Inside a toy gearbox, one shaft carries a worm wheel, a pinion and the spring of a slip clutch. Please design that shaft. Quantity: 200,000 a year.

Datum: the gearbox's middle, z along the shaft.
- Bearings: 1.5 mm holes in walls from z = 5.0 to 6.2 on each side. Links sweep past at z = ±6.4; seen along the shaft, they stay about 0.5 mm clear of the holes.
- Worm wheel: bore 2.1 mm, z −1.3 to 1.3. It turns on the shaft when the clutch slips.
- Pinion: bore 1.37 mm, z 1.4 to 4.8. It turns with the shaft and must not creep along it, or the clutch's setting changes.
- Spring: 3.2 mm outside and 2.7 mm inside. It pushes the wheel toward the pinion with 1.65 N and must be held at 2.8 mm long.

It turns at 410 rpm at most. At slip the wheel passes 8 mN·m straight to the pinion's face, with 4.8 N on the pinion at z = 3.75 and 2 N on the wheel. All parts are greased.

Three parts need three seats, and a headed steel shaft gives them in one piece. It starts as 2 mm wire, which stays as the body under the loose wheel and the spring.

A collar, 3.6 mm across and 0.7 thick, is upset near one end. Its face at z = −4.1 backs the spring. At z = 1.4 the body steps down to 1.4 mm, and the pinion is pressed on a knurl up to that shoulder. Collar and shoulder together fix the spring at 2.8 mm, so nobody has to set the clutch.

Both ends are 1.4 mm journals with 0.1 mm play. They end flush with the walls at ±6.2. The collar and the pinion leave 0.2 mm of end play on each side, so an end can come out to 6.4, level with the links. It still doesn't touch them, as they pass about 0.5 mm to the side of the holes.

The two tooth loads bend the shaft by at most about 10 N·mm. On the 1.4 mm section that is 10/0.27 = 37 MPa, low for steel C10C. Nickel plating keeps rust off.

The part in build123d (millimetres):

```python
"""Idler shaft. Its collar seats the clutch spring. The pinion is pressed on a knurl up to the shoulder, which sets the spring's length."""

from build123d import *

PLAY = 0.2
LEAD_IN = 0.3
WORM_WHEEL_W = 2.6
IDLER_D = 1.4
IDLER_BODY = 2
IDLER_COLLAR = (3.6, 0.7)
CLUTCH_GAP = 0.1
CASE_HALF = 6.2
CASE_WALL = 1.2
IDLER_END = CASE_HALF - CASE_WALL - PLAY
CLUTCH_FACE = WORM_WHEEL_W / 2 + CLUTCH_GAP


def turned(steps):
    """A shaft from its outline: radius and place along z."""
    with BuildSketch(Plane.XZ, mode=Mode.PRIVATE) as outline:
        Polygon(*steps, align=None)
    revolve(outline.sketch, Axis.Z)


def idler_outline():
    r, body, collar, point, seat = IDLER_D / 2, IDLER_BODY / 2, IDLER_COLLAR[0] / 2, LEAD_IN / 2, IDLER_COLLAR[1] - IDLER_END
    return [(0, -CASE_HALF), (r - point, -CASE_HALF), (r, point - CASE_HALF), (r, -IDLER_END), (collar, -IDLER_END), (collar, seat), (body, seat),
            (body, CLUTCH_FACE), (r, CLUTCH_FACE), (r, CASE_HALF - point), (r - point, CASE_HALF), (0, CASE_HALF)]


with BuildPart() as shaft:
    turned(idler_outline())

result = shaft.part
```
